- Drives the large gear of a robot's first axis from a servo motor.
- Mating gear: spur, module 2, 20° pressure angle, 92 teeth, 18 mm wide, axis 120 mm away. Its lower face is level with the motor shaft's end.
- Motor shaft: 22 mm, 58 mm long from the flange, with a 6 mm key.
- Torque: 12 N·m continuous, 25 N·m at peak, reversing; up to 3,000 rpm.
- Room: 72 mm across round the shaft, from 4 mm beyond the shaft's end to 20 mm short of the motor flange.
- Runs in grease.
- 200 a year.

The centre distance fixes the teeth: 2 × 120 / 2 − 92 = 28. The pitch diameter is 56 mm and the tip diameter 60 mm, inside the 72 mm room.

At 25 N·m the tooth force is 25 / 0.028 = 890 N. Over 18 mm of face that is about 70 MPa at the root, modest for 42CrMo4. The face is 20 mm wide, so it still covers the gear if the pinion sits slightly low on its shaft. Each tooth is thinned by 0.16 mm for backlash.

The blank is turned and the teeth hobbed. A 44 mm hub, 14 mm long, stays below the 51 mm root diameter, so the hob runs out above it. The key carries the reversing torque. An M6 set screw in the hub, a quarter turn from the keyway, only keeps the pinion in its place.

CAD program (FreeCAD, mm):

```python
"""Motor pinion."""

import math
import FreeCAD as App
import Part
from FreeCAD import Vector

LEAD = 0.5
M_2500_SHAFT, M_2500_KEY = 22, 6
GEAR_MODULE = 2
PINION_TEETH = 28
GEAR_WIDTH = 18
BACKLASH = 0.08  # of the module


def round_body(points):
    """The solid of a half section (radius, z) about z."""
    profile = [Vector(0, r, z) for r, z in points]
    face = Part.Face(Part.makePolygon(profile + profile[:1]))
    return face.revolve(Vector(0, 0, 0), Vector(0, 0, 1), 360)


def seat(d, depth):
    """A fitted bore with a lead-in."""
    return round_body([(0, -depth), (d / 2, -depth), (d / 2, -LEAD), (d / 2 + LEAD, 0), (0, 0)])


def set_screw_hole(m, z, radius):
    """A thread that runs right through."""
    return Part.makeCylinder(m / 2, radius, Vector(0, 0, z), Vector(1, 0, 0))


def keyway(width, top, start, end):
    return Part.makeBox(width, top, end - start, Vector(-width / 2, 0, start))


def key_top(shaft, key):
    return shaft / 2 + key / 2 - 0.2  # DIN 6885 hub depth


def flank(module, teeth, backlash, steps=5):
    """(radius, half angle of the tooth) from root to tip of a 20 degree involute."""
    pitch = module * teeth / 2
    base, root, tip = pitch * math.cos(math.radians(20)), pitch - 1.25 * module, pitch + module
    involute = lambda r: math.tan(math.acos(base / r)) - math.acos(base / r)
    half = lambda r: (math.pi * module / 2 - backlash) / (2 * pitch) + involute(pitch) - involute(max(r, base))
    return [(r, half(r)) for r in (root + (tip - root) * k / steps for k in range(steps + 1))]


def spline(points):
    curve = Part.BSplineCurve()
    curve.interpolate(points)
    return curve.toShape()


def spur_outline(module, teeth, z=0):
    side = flank(module, teeth, BACKLASH * module)
    point = lambda r, angle: Vector(r * math.cos(angle), r * math.sin(angle), z)
    edges = []
    for k in range(teeth):
        mid, step = k * math.tau / teeth, math.tau / teeth
        up, down = [point(r, mid - a) for r, a in side], [point(r, mid + a) for r, a in side[::-1]]
        edges += [spline(up), Part.Arc(up[-1], point(side[-1][0], mid), down[0]).toShape(), spline(down),
                  Part.Arc(down[-1], point(side[0][0], mid + step / 2), point(side[0][0], mid + step - side[0][1])).toShape()]
    return Part.Face(Part.Wire(edges))


PINION_HUB, PINION_SCREW_AT = (44, 14), 27

width = GEAR_WIDTH + 2
height = width + PINION_HUB[1]
hub_radius = PINION_HUB[0] / 2

gear = spur_outline(GEAR_MODULE, PINION_TEETH).extrude(Vector(0, 0, width))
hub = round_body([(0, width), (hub_radius, width), (hub_radius, height - LEAD), (hub_radius - LEAD, height), (0, height)])

part = gear.fuse(hub)
part = part.cut(seat(M_2500_SHAFT, height).translated(Vector(0, 0, height)))
part = part.cut(keyway(M_2500_KEY, key_top(M_2500_SHAFT, M_2500_KEY), 0, height))
part = part.cut(set_screw_hole(6, PINION_SCREW_AT, hub_radius))

result = part
Part.show(result)
```
